Inside the robot's chest, a contactor and its relay carry 72.6 V between two upright ribs. The space is open at the top, where fitters work with metal tools. Cover it.

Measure from the waist axis, forward positive. The ribs are 8 mm thick, with their middles 66 mm apart and their top edges level, 236 mm above the axis. The front plate stands at 156 mm. Contactor and relay take up everything from −25 to 88 mm, below the ribs' top edges. Behind them a motor 30 mm thick stands midway between the ribs, from −67 to −37 mm, and reaches 0.5 mm above their top edges. Leads and hoses pass beside it. Both ribs have M3 threads in the top edge at 50 and 130 mm, and an M4 thread at 80 mm.

A charging module, 80 by 30 by 16 mm, lies across the ribs on top of your part and shares those M4 threads. Its leads go down into the space, as a bundle of 10 mm. Side covers close against the ribs' outer faces, and end 8 mm below their top edges. Two a year.

A dropped spanner must not bridge live studs, so the cover has to insulate, and metal is out. I use a flat PA12 plate, 2.5 mm thick. It is printed in nylon powder, which needs no tooling for two pieces a year.

It is 74 mm wide, exactly over both ribs. The side covers end 8 mm below it, and don't limit its width. It runs from −32 mm, which is 7 mm past the relay and 5 mm short of the motor, to 0.3 mm short of the front plate.

The plate doesn't close the space behind it. Gaps of 14 mm on both sides of the motor stay open for leads and hoses, and a slim spanner can still slip through them to the relay's rear terminals. So I ask the designer of the relay's wiring for an insulating boot on each of those terminals, which covers screw and lug and grips the lead. The boots may reach 10 mm behind the relay, which keeps them 2 mm clear of the motor. They must go on before the batteries are plugged in. The model doesn't have these boots yet.

Four M3 screws hold it. Two more holes at 80 mm let the module's M4 screws through to the ribs, so the module clamps the plate as well. Between them a 12 mm hole takes the leads straight down from the module, which covers the hole and keeps tools out of it.

The model, in CadQuery:

```python
"""Chest lid. It shuts the contactor in between the ribs."""

import cadquery as cq

CLEAR = {2.5: 2.9, 3: 3.4, 4: 4.5, 5: 5.5, 6: 6.6, 8: 9}
SHELL = 2.5
CHEST_FRONT = 156
RIB_X = 33
RIB_T = 8
RIB_BEAM = 236
LID_Y = -32  # short of the motor; the relay's rear terminals need boots against tools that slip in past this edge
LID_SCREWS = (50, 130)
CHARGE_GUARD_Y = 80
LID_PASS = 12


def grid(xs, ys):
    return [(x, y) for x in xs for y in ys]


half = RIB_X + RIB_T / 2
lid = (
    cq.Workplane("XY", origin=(0, LID_Y, RIB_BEAM))
    .box(2 * half, CHEST_FRONT - 0.3 - LID_Y, SHELL, centered=(True, False, False))
    .edges("|Z")
    .fillet(2)
    .faces(">Z")
    .workplane(origin=(0, 0, 0))
    .pushPoints(grid((-RIB_X, RIB_X), LID_SCREWS))
    .hole(CLEAR[3])
    .pushPoints(grid((-RIB_X, RIB_X), [CHARGE_GUARD_Y]))
    .hole(CLEAR[4])
    .pushPoints([(0, CHARGE_GUARD_Y)])
    .hole(LID_PASS)
)

result = lid
```
